- Needed: the underside cover of a 24 g six-legged toy. It shuts off the gears and motor, which hang through the deck.
- Datum: x sideways, y aft from the crank shaft, z up from the floor the toy stands on.
- It meets a flat deck at z 13.4, 32 mm across at the widest, from y −28.6 to 25.9.
- The deck has 1.35 mm pilot holes, 4 mm deep, at x ±5.3, y −11.6 and x ±7.3, y 17.5, and 1.8 mm locating holes, 1.1 mm deep, at x ±7.4, y 7.0.
- The crown gear (centre y −3.7) and the motor's cradle (y 4 to 21) both reach down to z 10.6.
- The toy tumbles on indoor floors and may land on this part at up to 0.8 m/s.
- It must come off for service. 100,000 a year.

Gear and cradle reach down to z 10.6, so the inside floor goes at z 10.1. With a 1.2 mm wall the outside is at 8.9 mm, which leaves 8.9 of the 13.4 mm under the deck clear, except at the lug. The sides slope in from the rim to a narrower floor, so the part draws straight out of a mould that parts at the rim.

PC takes the landings. Two 1.6 mm pegs enter the locating holes and line the part up before the screws go in from below. Each screw head sits at the bottom of a deep well on 1.2 mm of material, close under the deck, so a 5 mm screw still gets most of its length into the pilot hole. The belly is narrow at the front pair, and their wells stand out from it as round cups.

A rounded lug on the centre line, between the front screws, reaches down to z 4.5 and is the lowest point, so the toy's ground clearance there is only 4.5 mm.

The part in CadQuery (millimetres):

```python
"""Belly."""

import math
import cadquery as cq

DRAFT = 1.0  # degrees
SIDES = (1, -1)  # left, right
LEAD_IN = 0.3
SCREW_HEAD_D = 3.2
SCREW_CLEAR = 1.9
SCREW_CUP = 5.6
WALL = 1.2
DECK_Z = (13.4, 14.5)
BELLY = [
    (12.6, [(8.0, -23.5), (12.4, -14.0), (13.6, -4.0), (13.6, 4.0), (12.8, 16.5), (9.5, 25.0)]),
    (10.6, [(4.6, -16.0), (7.8, -10.0), (9.8, -3.0), (10.6, 4.0), (10.4, 16.0), (7.5, 23.8)]),
    (8.9, [(2.2, -10.5), (3.8, -6.5), (5.2, -1.5), (6.2, 4.5), (6.4, 14.5), (4.5, 21.0)]),
]
BELLY_ROUND = 3.0
BELLY_SCREWS = [(side * x, y) for x, y in ((5.3, -11.6), (7.3, 17.5)) for side in SIDES]
BELLY_CUP_Z = 9.2  # the front pair's cups stand out of the belly
BELLY_PEGS, BELLY_PEG_D = [(side * 7.4, 7.0) for side in SIDES], 1.6
LUG = [(11.0, -11.0, 3.2, 1.3), (6.4, -11.5, 2.2, 1.25), (5.0, -11.7, 1.8, 1.05), (4.5, -11.7, 1.1, 0.6)]  # on the centre line: z, y, half length, half thickness


def mirrored(half):
    """A closed outline from its left half."""
    return [*half, *((-x, y) for x, y in reversed(half))]


def outline(points, radius=0.0):
    """A wire on the floor through the corners, which may be rounded."""
    wire = cq.Wire.makePolygon([cq.Vector(x, y, 0) for x, y in points], close=True)
    return wire.fillet2D(radius, wire.Vertices()) if radius else wire


def turned(profile, places):
    """Upright solids of revolution from (radius, z) corners; they are closed along their axis."""
    body = (
        cq.Workplane("XZ")
        .polyline([(0, profile[0][1]), *profile, (0, profile[-1][1])])
        .close()
        .revolve(360, (0, 0), (0, 1))
        .val()
    )
    return cq.Workplane("XY").pushPoints(places).eachpoint(lambda loc: body.moved(loc))


def posts(places, d, z0, z1, draft=DRAFT):
    """Round bosses or holes of diameter d at z0 that narrow toward z1."""
    return turned([(d / 2, z0), (d / 2 - abs(z1 - z0) * math.tan(math.radians(draft)), z1)], places)


def pegs(places, d, root, tip):
    """Upright pegs with a lead-in at their tips."""
    return turned([(d / 2, root), (d / 2, tip - LEAD_IN), (d / 2 - LEAD_IN, tip)], places)


def lofted(wires, ruled=False):
    return cq.Workplane(obj=cq.Solid.makeLoft(wires, ruled))


def belly_level(k, z=None, inset=0.0):
    """One outline of the belly, or of the room inside it."""
    level, half = BELLY[k]
    if inset:
        corners = [v.toTuple()[:2] for v in outline(mirrored(half)).offset2D(-inset, "intersection")[0].Vertices()]
        half = [min(corners, key=lambda c: math.dist(c, p)) for p in half]
    return outline(mirrored(half), BELLY_ROUND - inset).moved(cq.Location(cq.Vector(0, 0, z or level)))


def make_belly():
    top, floor = DECK_Z[0], BELLY[2][0]
    lug = [
        outline(mirrored([(b, -a), (b, a)]), 0.8 * b).moved(cq.Location(cq.Vector(0, y, z)))
        for z, y, a, b in LUG
    ]
    cup = [(SCREW_CUP / 2 - 0.3, BELLY_CUP_Z), (SCREW_CUP / 2 + 0.1, BELLY_CUP_Z + 2.3), (SCREW_CUP / 2 + 0.12, top - 0.5)]
    room = (
        lofted([belly_level(0, top, WALL), belly_level(1, BELLY[1][0] + 0.95, 0.65), belly_level(2, floor + WALL, 0.3)])
        .cut(posts(BELLY_SCREWS, SCREW_CUP + 0.3, floor, top))
        .cut(posts(BELLY_PEGS, BELLY_PEG_D + 0.4, floor, top))
    )
    return (
        lofted([belly_level(k) for k in range(3)])
        .union(lofted([belly_level(0), belly_level(0, top, -0.05)], True))
        .union(lofted(lug, True))
        .union(turned(cup, BELLY_SCREWS[:2]))
        .cut(room)
        .cut(posts(BELLY_SCREWS, SCREW_HEAD_D + 0.35, floor - 1, top - WALL))
        .cut(posts(BELLY_SCREWS, SCREW_CLEAR, top - WALL, top, 0))
        .union(pegs(BELLY_PEGS, BELLY_PEG_D, top, DECK_Z[1] - 0.1))
    )


result = make_belly()
```
